Carries one rover wheel and takes its torque from a gearmotor whose own shaft must not feel the wheel's weight. Datum: inner end of the axle; distances run outward.

- Two 12 x 21 x 5 mm ball bearings, at 0 to 5 and 14 to 19 mm. The load turns relative to their inner rings.
- Motor shaft: 6 mm, 5.5 mm over its flat. It reaches 15 mm in from the datum, with the flat from 3 mm on.
- Wheel coupling: 6 mm bore from 36.5 mm, 13.5 mm deep, with two clamping screws opposite each other, one on a flat and one on the round side.
- Wheel centre at 71.5 mm. Load 33 N, peak 150 N. Torque up to 2.3 N m.
- Damp and dusty outside the box.
- 80 pieces each year.

The bore of the coupling fixes the neck at 5.98 mm, and that is where the axle is weakest. At the end of its 2.5 mm fillet, 48 mm from the wheel's centre, 150 N gives 7,200 N mm and about 340 MPa. I use heat-treated 42CrMo4, turned from bar and zinc plated.

The inner rings must be tight, or the turning load would make them creep. Both seats are ground to 12.005 mm, and a 14 mm collar between them sets the bearings 9 mm apart.

The motor drives through a broached D socket, 0.1 mm larger than its shaft, so torque passes and side load doesn't. The D runs from 3.5 to 11.5 mm. Behind it a 7 mm undercut gives the broach somewhere to run out, and the shaft's end stands free there. A 12 mm flat at the outer end takes one of the coupling's two screws; the other bears on the round side.

CAD program (CadQuery, mm):

```python
"""Stub axle. The motor's flat drives it through a D-shaped socket, whose play keeps the wheel's load off the gearhead; z = 0 is the motor's end."""

from math import radians, tan
import cadquery as cq

SHAFT_D, SHAFT_FLAT, SHAFT_FLAT_L, SHAFT_PLAY = 6, 2.5, 12, 0.02
BOSS_H = 6
BLOCK_T = 22
LEAD_IN = 0.3
BEARING_BORE = 12
BEARING_W = 5
BEARING_GAP = 9
STUB_SEAT_D = BEARING_BORE + 0.005  # the middle of k5: the wheel's load runs round the inner rings, which must be tight
SHOULDER_STEP = 0.5
SEAT_DEPTH = BLOCK_T - BOSS_H - SHOULDER_STEP
STUB_OUT, STUB_D, STUB_NECK_AT, STUB_FILLET = 33, 14, 21, 2.5
STUB_L = SEAT_DEPTH + STUB_OUT
DRIVE_PLAY, DRIVE_DEPTH, DRIVE_DRILL_D, DRIVE_DRILL_DEPTH = 0.1, 11.5, 5.1, 17  # the stub's D-shaped socket floats on the motor's shaft
DRIVE_R, DRIVE_FLAT, MOUTH_D, MOUTH_L = (SHAFT_D + DRIVE_PLAY) / 2, SHAFT_FLAT + DRIVE_PLAY / 2, 6.5, 3.5
UNDERCUT_D = 7  # behind the D: the broach runs out and drops its chips there, and the shaft's end stands free in it


def drilled(d, depth):
    """A blind hole with its 118 degree point, up from z = 0."""
    return (
        cq.Workplane("XZ")
        .polyline([(0, 0), (d / 2, 0), (d / 2, depth), (0, depth + d / 2 / tan(radians(59)))])
        .close()
        .revolve(360, (0, 0), (0, 1))
    )


def stub_profile(stock=0):
    """Radius and length of the stub axle's outside from the motor's end, with stock on the bearing seats: up to its neck's fillet, and on from there."""
    seat, tip = STUB_SEAT_D / 2 + stock, (SHAFT_D - SHAFT_PLAY) / 2
    inner, outer = BEARING_W, BEARING_W + BEARING_GAP
    return ([(seat - LEAD_IN - stock, 0), (seat, LEAD_IN + stock), (seat, inner), (STUB_D / 2, inner), (STUB_D / 2, outer), (seat, outer),
             (seat, STUB_NECK_AT - LEAD_IN - stock), (seat - LEAD_IN - stock, STUB_NECK_AT), (tip + STUB_FILLET, STUB_NECK_AT)],
            [(tip, STUB_NECK_AT + STUB_FILLET), (tip, STUB_L - 0.5), (tip - 0.5, STUB_L)])


(journal, neck), pilot, mouth = stub_profile(), drilled(DRIVE_DRILL_D, DRIVE_DRILL_DEPTH), drilled(MOUTH_D, MOUTH_L)
lead_in = cq.Workplane(obj=cq.Solid.makeCone(MOUTH_D / 2 + LEAD_IN, 0, MOUTH_D / 2 + LEAD_IN))
undercut = (
    cq.Workplane("XY", origin=(0, 0, DRIVE_DEPTH))
    .circle(UNDERCUT_D / 2)
    .extrude(DRIVE_DRILL_DEPTH - DRIVE_DEPTH)
)
socket = (
    cq.Workplane("XY")
    .circle(DRIVE_R)
    .extrude(DRIVE_DEPTH)
    .cut(
        cq.Workplane("XY", origin=(-DRIVE_FLAT - SHAFT_D, 0, 0))
        .box(SHAFT_D, SHAFT_D, DRIVE_DEPTH, centered=(False, True, False))
    )
)
shaft_flat = (
    cq.Workplane("XY", origin=(-SHAFT_FLAT - SHAFT_D, 0, STUB_L - SHAFT_FLAT_L))
    .box(SHAFT_D, SHAFT_D, SHAFT_FLAT_L, centered=(False, True, False))
)

stub = (
    cq.Workplane("XZ")
    .polyline([(0, 0), *journal])
    .tangentArcPoint(neck[0], relative=False)
    .polyline([*neck[1:], (0, STUB_L)], includeCurrent=True)
    .close()
    .revolve(360, (0, 0), (0, 1))
    .cut(pilot)
    .cut(mouth)
    .cut(lead_in)
    .cut(undercut)
    .cut(socket)
    .cut(shaft_flat)
)

result = stub
```
